- Lifts a toy quadcopter of about 50 g; this hand turns anticlockwise, seen from above. Two per craft, 200,000 a year.
- Datum: the motor's front face, height upward; mm.
- Shaft: 1.0 across, plain, ends at 5. Round it a nose 2.5 across ends at 0.5.
- The motor's housing ends at 1.1, with a hole 4.6 across round the shaft.
- The craft's body comes within 24.7 of the shaft's axis.
- Drive: 0.9 mN m at 32,000 rpm, at which about 22 g of lift is wanted.
- A buyer pushes it on by hand with at most 30 N, and it must hold by itself.
- Blades hit walls, furniture and fingers, and should bend rather than splinter.

With the body 24.7 mm away, a 46 mm propeller leaves 1.7 mm at the tip. Two blades, up to 8.2 mm in chord, twist from 30° at the hub to about 10° at the tip, because the tip moves much faster than the root. The lift of 22 g is an estimate to be tested.

PP bends and recovers after a knock. The blades thin from about 1.0 mm at the hub to 0.5 at the tip, still thick enough to fill when injection moulded.

The shaft is plain, so the hub has to grip it. Its 1.1 mm bore has three flat lands on a 0.9 mm circle, which the 1.0 mm shaft flattens by 0.05 each. That takes less force than a tight round bore, but along the whole bore it would still be too much: the lands would bear on about 4.8 mm² of shaft, which at PP's yield stress of 30 MPa and a friction of 0.25 takes about 36 N, over the buyer's 30. So the lands are kept to the top 2 mm of the bore, where they bear on about 2.5 mm², and the rest is round at 1.14 mm, just clear of the corners between them. It then goes on with about 19 N and holds about 9 mN m, ten times the drive; both are estimates to be tested. A small cone at the lower end of the lands leads the shaft in between them. The shaft bottoms after 4.1 mm, with the hub 0.4 mm clear of the nose. The hub's foot is 3.8 mm across and runs inside the housing's 4.6 mm hole. A 0.6 mm hole lets air out on top.

The part in CadQuery (millimetres):

```python
"""Propeller B. Turns anticlockwise, seen from above. z = 0 is the hub's lower end, 0.9 above the motor's front face."""

import math
import cadquery as cq

BLADE = [(1, 3.4, 30, 1.2), (2.5, 4.3, 28.5, 1.15), (4, 5.2, 26, 1.1), (6, 6.15, 22.5, 1.05), (8, 6.9, 19.7, 1), (10, 7.4, 17.7, 1),
         (12, 7.75, 16, 0.95), (14, 7.9, 14.5, 0.95), (16, 7.75, 13.2, 0.9), (18, 7.25, 12.2, 0.9), (20, 6.1, 11.3, 0.85),
         (21.3, 4.9, 10.8, 0.8), (22.2, 3.5, 10.5, 0.7), (22.75, 2, 10.3, 0.6), (23, 0.6, 10.2, 0.5)]  # thick enough to fill in PP
BLADE_Z, CONING, CAMBER, BLADE_EDGE = 4, 0.025, 0.025, 0.45
HUB_D, HUB_FOOT_D, HUB_H, HUB_BAND = 4.4, 3.8, 7, (2.4, 5.3)
HUB_VENT, PROP_Z = 0.6, 26.7
HUB_BORE, HUB_LANDS = 1.1, 0.9  # the bore and the circle inside its three flat lands
LANDS_L = 2  # at the top of the bore only, so that a hand can push the propeller on
MOTOR_TOP = 25.8
SHAFT_OUT = 5


def camber_point(radius, pitch, y, lift=0):
    """A point on a blade's mean surface; the leading edge is toward +y."""
    return cq.Vector(radius, y, BLADE_Z + CONING * radius + y * math.tan(math.radians(pitch)) - CAMBER * y * y + lift)


def blade_section(radius, chord, pitch, thickness):
    upper, lower = ([camber_point(radius, pitch, y, side * t / 2) for y, t in ((-chord / 2, BLADE_EDGE), (0, thickness), (chord / 2, BLADE_EDGE))] for side in (1, -1))
    return cq.Wire.assembleEdges([cq.Edge.makeSpline(upper, parameters=[0, 1, 2]), cq.Edge.makeLine(upper[2], lower[2]),
                                  cq.Edge.makeSpline(lower[::-1], parameters=[0, 1, 2]), cq.Edge.makeLine(lower[0], upper[0])])


blade = cq.Workplane(obj=cq.Solid.makeLoft([blade_section(*station) for station in BLADE]))

propeller = (
    cq.Workplane("XZ")
    .polyline([(HUB_VENT / 2, HUB_H), (HUB_VENT / 2, 0), (HUB_FOOT_D / 2, 0), (HUB_FOOT_D / 2 + 0.08, HUB_BAND[0] - 0.6),
               (HUB_D / 2, HUB_BAND[0]), (HUB_D / 2, HUB_BAND[1])])
    .ellipseArc((HUB_D - HUB_VENT) / 2, HUB_H - HUB_BAND[1], 0, 90)
    .close()
    .revolve()
    .union(blade)
    .union(blade.rotate((0, 0, 0), (0, 0, 1), 180))
)

# the 1 mm motor shaft flattens three lands, and bottoms with the hub 0.4 clear of the motor
bore_depth = MOTOR_TOP + SHAFT_OUT - PROP_Z
lands_z = bore_depth - LANDS_L
bore = (
    cq.Workplane("XY")
    .circle(HUB_BORE / 2)
    .extrude(bore_depth)
    .intersect(cq.Workplane("XY").polygon(3, 2 * HUB_LANDS).extrude(bore_depth))
)
propeller = (
    propeller.cut(bore)
    # clears the lands from the lower bore, just wider than their corners
    .cut(cq.Workplane("XY").circle(HUB_BORE / 2 + 0.02).extrude(lands_z))
    # leads the shaft in between the lands
    .cut(cq.Workplane(obj=cq.Solid.makeCone(HUB_LANDS / 2 + 0.07, HUB_LANDS / 2 - 0.05, 0.12, pnt=cq.Vector(0, 0, lands_z))))
    .cut(cq.Workplane(obj=cq.Solid.makeCone(HUB_LANDS / 2 + 0.35, HUB_LANDS / 2 - 0.05, 0.4)))
)

result = propeller
```
